- A threaded port for the pressure chamber of a steam steriliser. Seven sit in the domed back wall and one in the floor, as the drain: 16,000 a year.
- Fittings have a G1/4 male stud 9 mm long and seal with a flat ring on the port's outer face. That face is the datum for the depths below.
- The wall is 2 mm stainless steel 304, pierced 16.1 mm. At the hole's centre its outer face lies 21.4 mm deep at the back and 24 mm deep at the floor. The port must be leak-tight there for good.
- Insulating felt with 19 mm holes lies 2 to 12 mm deep round the back ports, and should be gripped.
- A temperature probe of 4 mm passes through one port. A strainer's spigot, 8.7 mm across and 10 long, enters the drain from inside.
- No rim may hold water back at the drain.
- Steam at 134 °C, vacuum, and 2.8 bar at most.

One shape has to suit a domed wall and a floor, so the length comes from the floor: 26 mm puts the inner end level with the chamber's lowest line, and water runs out. At the back the same end stands slightly proud inside, which does no harm.

I turn it from 304, the chamber's own steel, and weld it in. A 16 mm spigot enters the pierced hole. The felt's 19 mm holes grip the 20 mm collar.

The spigot is 13 mm long, to leave room for the weld at the back. With a spigot of 9 mm the collar would end 17 mm deep, and on the side toward the dome's middle that is only 2.1 mm from the wall, under a lip 2 mm wide: a TIG arc would strike the collar before the joint. Now the collar ends 13 mm deep. That leaves at least 6 mm all round, and the felt, which ends 12 mm deep, keeps its whole grip.

The thread is 11 mm deep for the 9 mm studs and ends at least 8 mm short of the wall, away from the weld's heat. Beyond it a 9 mm bore takes probe and strainer. Pressure asks little: 0.28 × π/4 × 16² = 56 N.

Turning, drilling and tapping in one chucking keeps the sealing face square to the thread.

CAD program (FreeCAD, mm):

```python
"""Port boss."""

import FreeCAD as App
import Part
from FreeCAD import Vector

PORT_D = 16
PORT_L = 26
G14 = 13.16
Z = Vector(0, 0, 1)


def turned(*corners):
    """Revolves corners (radius, z) about z."""
    points = [Vector(r, 0, z) for r, z in corners]
    profile = Part.Face(Part.makePolygon(points + points[:1]))
    return profile.revolve(Vector(0, 0, 0), Z, 360)


def holes(d, depth, way, places):
    return [Part.makeCylinder(d / 2, depth, Vector(*p), way) for p in places]


def drilled(d, depth, way, places, thread=None):
    """Blind holes that end in the drill's point; thread: its diameter and depth."""
    tools = holes(d, depth, way, places)
    tools += [Part.makeCone(d / 2, 0, 0.3 * d, Vector(*p) + way * depth, way) for p in places]
    if thread:
        tools += holes(*thread, way, places)
    return tools


BOSS_OUTSIDE = [(PORT_D / 2, -PORT_L), (PORT_D / 2, 13 - PORT_L), (10, 13 - PORT_L), (10, -0.5), (9.5, 0)]  # the collar ends clear of the weld

boss = turned((0, -PORT_L), *BOSS_OUTSIDE, (0, 0))
for tool in drilled(11.8, 14, -Z, [(0, 0, 0)], (G14, 11)):  # G1/4
    boss = boss.cut(tool)
for tool in holes(9, PORT_L, -Z, [(0, 0, 0)]):
    boss = boss.cut(tool)

result = boss.removeSplitter()
Part.show(result)
```
